- Holds the two charging contacts on the nose of an automatic truck and keeps them apart from each other and from the steel behind. 24 V, 60 A.
- Datum: centre of the back face, which lies on flat painted steel.
- Two copper bars, 170 x 35 x 10 with R7 corners, lie level, centred 40 above and below the datum. The station's sprung contacts slide onto them, so the bars must be the foremost surface.
- A copper bush, 16 across, runs back from the centre of each bar. Behind the block it steps out to 22, so that the bar can't pull out forward, and passes through a 30 hole in the steel with 4 of air all round. Bar backs are 22 from the steel.
- Four M6 cap screws at ±99 across and ±70 up. Each has a steel sleeve, 9 across and 22 long, with a 14 flange 1.5 thick.
- Screw heads must stay below the surface.
- It gets knocked in docking. 120 a year.

It has to insulate, take knocks and hold copper in place, so I mill it from acetal plate, in green so that the contact is easy to see. A moulding tool makes no sense for 120.

The plate is 224 x 166 x 30 with R8 corners. Two pockets, 8 deep, take the bars with 0.3 round them. The bars then stand 2 proud and touch the station first. Between the pockets 44 mm of plastic remain, and 22 behind each bar.

The screws clamp through the steel sleeves, so the plastic isn't squeezed and can't creep loose. Their holes are 9.5, with 15 mm counterbores to the same 8 depth. Flange and head take 7.5 of that, so the heads end 0.5 below the face. The bushes pass through 16.5 holes. Everything opens to the front or goes straight through, so one set-up cuts it all.

The model, in FreeCAD:

```python
"""Charging block."""

import FreeCAD as App
import Part
from FreeCAD import Vector

SIDES = (-1, 1)
CHARGER = (224, 166, 30)
CHARGER_R = 8
CHARGER_HOLES = (198, 140)
BAR, BAR_R, BAR_SUNK, BAR_PITCH = (170, 35, 10), 7, 8, 80
BUSH = (16, 22, 12)
SLEEVE = (9, 14, 1.5)


def grid(width, height, at=(0, 0)):
    return [(at[0] + a * width / 2, at[1] + b * height / 2) for a in SIDES for b in SIDES]


def rounded_block(width, height, t, r, at=(0, 0), z=0):
    block = Part.makeBox(width, height, t, Vector(at[0] - width / 2, at[1] - height / 2, z))
    upright = [e for e in block.Edges if e.BoundBox.ZLength > t / 2]
    return block.makeFillet(r, upright)


def holes(d, points, depth, z=0):
    return [Part.makeCylinder(d / 2, depth, Vector(x, y, z)) for x, y in points]


width, height, t = CHARGER
bars = [(0, s * BAR_PITCH / 2) for s in SIDES]

plate = rounded_block(width, height, t, CHARGER_R)
through = holes(SLEEVE[0] + 0.5, grid(*CHARGER_HOLES), t)
through += holes(BUSH[0] + 0.5, bars, t)
plate = plate.cut(through)

sunk = [rounded_block(BAR[0] + 0.6, BAR[1] + 0.6, BAR_SUNK, BAR_R, p, t - BAR_SUNK) for p in bars]
sunk += holes(SLEEVE[1] + 1, grid(*CHARGER_HOLES), BAR_SUNK, t - BAR_SUNK)
plate = plate.cut(sunk)

result = plate.removeSplitter()
Part.show(result)
```
